- Guides a sprung steel pin that bars the earthing switch unless the breaker's truck is in its test position.
- Datum: the racking screw's axis, 20 mm above the tray's floor. The pin is 5.9 mm thick and parallel to the screw, 17.5 mm beside it and 12.5 mm above the floor.
- Pushed in, the pin's collar needs 8 mm behind it for a spring 9 mm across. A clip 28 mm behind the collar must stop the pin after 5 mm of travel.
- The floor is 2 mm sheet, cut away up to 30 mm beside the screw. It has 4.5 mm holes at 36.5 and 49 mm, 15.5 mm behind the pushed-in collar.
- The screw's tail, 18 mm round, passes alongside.
- Spring force: 4 to 10 N. An attempt to earth also pushes the collar sideways, 15 mm in front of the guide; no force is specified.
- Dust and condensation; 1500 a year.

This is a small block with one good bore, milled from 6061-T6. Aluminium does not rust in condensation, so the bore needs no coating that would change its size.

The pin sets the length: 28 mm to the clip, less 8 mm of spring and 5 mm of travel, leaves 15 mm. That guides the pin over 2.5 times its diameter, in a 6 mm bore with 0.1 mm of play. The front face seats the spring, and the back face stops the clip.

The bore lies over the opening in the floor, where nothing can be screwed down. The block is therefore 44 mm wide, from 11 to 55 mm beside the screw, and stands on the solid floor beyond the opening. Its near side stays 2 mm clear of the screw's tail.

It is 20 mm high, which leaves 4.5 mm above the bore. Two M4 threads, 10 mm deep from below, hold it and keep it from turning.

The part in FreeCAD (millimetres):

```python
"""Catch block. Guides the earthing catch; its foot is z = 0"""

from math import radians, tan
import FreeCAD as App
import Part
from FreeCAD import Vector

TRAY_T = 2
TRAY_Z0 = 6
TRAY_FLOOR_Z = TRAY_Z0 + TRAY_T
TAIL_D = 18
INTERLOCK = (-16, 33)
SLIDER_CATCH, CATCH_BLOCK, CATCH_BLOCK_THREAD = (17.5, 20.5), (15, 44, 20), 10  # the catch's axis (y, z), and the size of its block
CATCH_D = 6
CATCH_SPRING_L, SLIDER_CATCH_SEAT_X = 8, INTERLOCK[0] - 7
CATCH_BLOCK_X = SLIDER_CATCH_SEAT_X - CATCH_SPRING_L - CATCH_BLOCK[0] / 2
CATCH_SCREWS = [(CATCH_BLOCK_X, y) for y in (36.5, 49)]  # (x, y)

COARSE = {4: 0.7, 5: 0.8, 6: 1, 8: 1.25, 10: 1.5, 12: 1.75, 16: 2}
TAP_DRILL = {4: 3.3, 5: 4.2, 6: 5, 8: 6.8, 10: 8.5, 12: 10.2, 16: 14}


def drilled_end(d, z):
    """The drill's point, where a blind hole ends."""
    return Part.makeCone(d / 2, 0, d / 2 * tan(radians(20)), Vector(0, 0, z))


def tap_hole(d, depth):
    """A blind thread up from its mouth at z = 0; it is drilled three pitches deeper."""
    drilled = depth + 3 * COARSE[d]
    thread = Part.makeCylinder(d / 2, depth)
    drill = Part.makeCylinder(TAP_DRILL[d] / 2, drilled)
    return thread.multiFuse([drill, drilled_end(TAP_DRILL[d], drilled)]).removeSplitter()


(y, z), (length, wide, high) = SLIDER_CATCH, CATCH_BLOCK
part = Part.makeBox(length, wide, high, Vector(CATCH_BLOCK_X - length / 2, TAIL_D / 2 + 2, 0))
part = part.cut(Part.makeCylinder(CATCH_D / 2, 2 * length, Vector(CATCH_BLOCK_X - length, y, z - TRAY_FLOOR_Z), Vector(1, 0, 0)))
hole = tap_hole(4, CATCH_BLOCK_THREAD)
for screw_x, screw_y in CATCH_SCREWS:
    part = part.cut(hole.translated(Vector(screw_x, screw_y, 0)))

result = part
Part.show(result)
```
